- What it is: the dark face of a toy robot. It hides what is behind it until two eyes light up, then lets them shine through.
- Datum: the head's seam plane; distances run forward, heights from ear level.
- Head front: opening 20.4 × 27.2 at the seat, corners R4.1, centred at height 0.4, narrowing 1° a side toward the front. The seat faces backward at 15.8. The head's own curved face crowns at 22.2.
- Light mask behind: a body 17.6 × 24.4 that reaches forward to 17.4, on a plate whose front face is at 14.8.
- Circuit board: front face at 11.5.
- Knocks: thumbs press on it, and the toy falls 850 mm onto hard floors.
- A simple smile should show on the face when it is unlit.
- Make 200,000 a year.

Smoked polycarbonate is dark in daylight, passes the light of the eyes and stands knocks, so the window is moulded in it.

It is a shallow tray, 1.2 mm thick at the sides and 1.4 mm in front, open at the back to take the light mask. The front follows the head's curve and stands 0.2 mm proud. The sides clear the opening by 0.1 mm and share its 1° taper.

A flange 1 mm thick reaches 1 mm past the window at top and bottom and bears on the seat, so the window can't come out forward. An inward push is left to cement.

The smile is a curved line 1 mm wide, sunk through the 0.2 mm by which the face stands proud, so it needs no print that could rub off.

CAD program (FreeCAD, mm):

```python
"""Face window."""

import math
import FreeCAD as App
import Part
from FreeCAD import Vector

SKIN_DRAFT = 1.5
DRAFT = 1
# A rounded half body that rises from its parting plane, where u runs across and v up.
BAND_BOX = (-15.9, 15.9, -19.3, 23.4)  # u0, u1, v0, v1 at the parting
BAND_CORNERS = (4, 4, 3.4, 3.4)  # fullness at top right, top left, bottom left, bottom right: 2 is an ellipse, 6 nearly square
BAND_DEPTH = 22.2
BAND_FULL = (4.8, 4.8, 4.4, 3)  # fullness along the depth, on the sides u0, u1, v0, v1
BAND_TIP = (0, 0)  # u, v of the crown
BAND_WIDEST = (0, 3)  # u, v at which the outline is highest and widest
WINDOW_W, WINDOW_H, WINDOW_R, WINDOW_Z, WINDOW_PROUD = 20.2, 27, 4, 0.4, 0.2
WINDOW_SEAT, WINDOW_WALL, WINDOW_FLANGE = 15.8, 1.2, 1
SMILE_W, SMILE_SAG, SMILE_Z, SMILE_LINE = 7, 1.3, -5.6, 1


def tan(degrees):
    return math.tan(math.radians(degrees))


def inset(box, by):
    return box[0] + by, box[1] - by, box[2] + by, box[3] - by


def spline(points, start, end):
    """A cubic edge through points at the parameters 0, 1, 2 and so on, with start and end as its end tangents."""
    last = len(points) - 1
    rows = [(0, points[0] + start * (1 / 3))]
    for i in range(1, last):
        a = 1 / 4 if i == 1 else 1 / 6
        c = 1 / 4 if i == last - 1 else 1 / 6
        factor, pole = rows[-1]
        pivot = 1 - a - c - a * factor
        rows.append((c / pivot, (points[i] - pole * a) * (1 / pivot)))
    poles = [points[last], points[last] - end * (1 / 3)]  # from the end back to the start
    for factor, pole in reversed(rows):
        poles.append(pole - poles[-1] * factor)
    poles.append(points[0])
    curve = Part.BSplineCurve()
    curve.buildFromPolesMultsKnots(poles[::-1], [4] + [1] * (last - 1) + [4], [float(i) for i in range(last + 1)], False, 3)
    return curve.toShape()


def outline(box, height):
    """The band's outline, fitted into box at a height over the parting."""
    u0, u1, v0, v1 = BAND_BOX
    um, vm = BAND_WIDEST
    points = []
    for k in range(28):
        turn = (k + 0.5) / 28 * 2 * math.pi
        turn += 0.07 * math.sin(4 * turn)  # closer together at the corners
        c, s, n = math.cos(turn), math.sin(turn), BAND_CORNERS[k // 7]
        size = (abs(c) ** n + abs(s) ** n) ** (-1 / n)
        c, s = c * size, s * size
        u = um + c * (u1 - um if c > 0 else um - u0)
        v = vm + s * (v1 - vm if s > 0 else vm - v0)
        points.append(Vector(box[0] + (u - u0) / (u1 - u0) * (box[1] - box[0]), box[2] + (v - v0) / (v1 - v0) * (box[3] - box[2]), height))
    ring = points * 3

    def way(k):
        return ((ring[k + 1] - ring[k - 1]) * 8 - (ring[k + 2] - ring[k - 2])) * (1 / 12)

    return Part.Wire([spline(ring[k:k + 15], way(k), way(k + 14)) for k in (7, 21)])


def skin(wall=0.0):
    """The band as one loft, with draft from the parting on. With wall: the room inside it, which reaches past the parting; a negative wall grows it."""
    box, depth = inset(BAND_BOX, wall), BAND_DEPTH - wall
    mean, count, rows = sum(BAND_FULL) / 4, 12, []
    for k in range(-1 if wall > 0 else 0, count):
        turn = math.radians(80) * k / (count - 1)
        rise = math.sin(turn) * (math.cos(turn) ** mean + abs(math.sin(turn)) ** mean) ** (-1 / mean)
        sides = inset(box, tan(SKIN_DRAFT) * rise * depth)
        sides = [BAND_TIP[i // 2] + (side - BAND_TIP[i // 2]) * (1 - max(rise, 0) ** n) ** (1 / n) for i, (side, n) in enumerate(zip(sides, BAND_FULL))]
        rows.append(outline(sides, rise * depth))
    return Part.makeLoft(rows, True, False, False, 8)


def oblong(box, radius, height):
    u0, u1, v0, v1 = inset(box, radius)
    corners = ((u1, v0, 270), (u1, v1, 0), (u0, v1, 90), (u0, v0, 180))
    arcs = [Part.makeCircle(radius, Vector(u, v, height), Vector(0, 0, 1), turn, turn + 90) for u, v, turn in corners]
    edges = []
    for i in range(4):
        edges += [Part.makeLine(arcs[i - 1].Vertexes[-1].Point, arcs[i].Vertexes[0].Point), arcs[i]]
    return Part.Wire(edges)


def prism(box, radius, start, end, taper=0.0):
    """A rounded oblong, drawn from start to end, narrowing by the angle taper."""
    base = oblong(box, radius, start)
    if taper:
        by = tan(taper) * (end - start)
        return Part.makeLoft([base, oblong(inset(box, by), radius - by, end)], True, True)
    return Part.Face(base).extrude(Vector(0, 0, end - start))


def smile(start, end):
    radius = (SMILE_W ** 2 / 4 + SMILE_SAG ** 2) / (2 * SMILE_SAG)
    half = math.degrees(math.asin(SMILE_W / 2 / radius))
    a, b = 270 - half, 270 + half
    centre, up = Vector(0, SMILE_Z - SMILE_SAG + radius, start), Vector(0, 0, 1)
    shape = Part.Wire([
        Part.makeCircle(radius + SMILE_LINE / 2, centre, up, a, b),
        Part.makeCircle(SMILE_LINE / 2, Vector(SMILE_W / 2, SMILE_Z, start), up, b, b + 180),
        Part.makeCircle(radius - SMILE_LINE / 2, centre, up, a, b),
        Part.makeCircle(SMILE_LINE / 2, Vector(-SMILE_W / 2, SMILE_Z, start), up, a - 180, a),
    ])
    return Part.Face(shape).extrude(Vector(0, 0, end - start))


# drawn with u, v and depth along x, y and z, then stood up to face the front
back = WINDOW_SEAT - WINDOW_FLANGE
window_box = (-WINDOW_W / 2, WINDOW_W / 2, WINDOW_Z - WINDOW_H / 2, WINDOW_Z + WINDOW_H / 2)
flange_box = inset((-WINDOW_W / 2 + 3, WINDOW_W / 2 - 3, WINDOW_Z - WINDOW_H / 2, WINDOW_Z + WINDOW_H / 2), -WINDOW_FLANGE)

room = prism(inset(window_box, WINDOW_WALL), WINDOW_R - WINDOW_WALL, back, BAND_DEPTH, DRAFT)
room = room.common(skin(WINDOW_WALL))

window = prism(window_box, WINDOW_R, WINDOW_SEAT, BAND_DEPTH + 1, DRAFT)
window = window.common(skin(-WINDOW_PROUD))
window = window.multiFuse([
    prism(window_box, WINDOW_R, back, WINDOW_SEAT),
    prism(flange_box, 2, back, WINDOW_SEAT),
]).removeSplitter()
window = window.cut(room)
engraving = smile(1, BAND_DEPTH + 2).cut(skin())
window = window.cut(engraving)

result = window.rotated(Vector(0, 0, 0), Vector(1, 0, 0), 90)
Part.show(result)
```
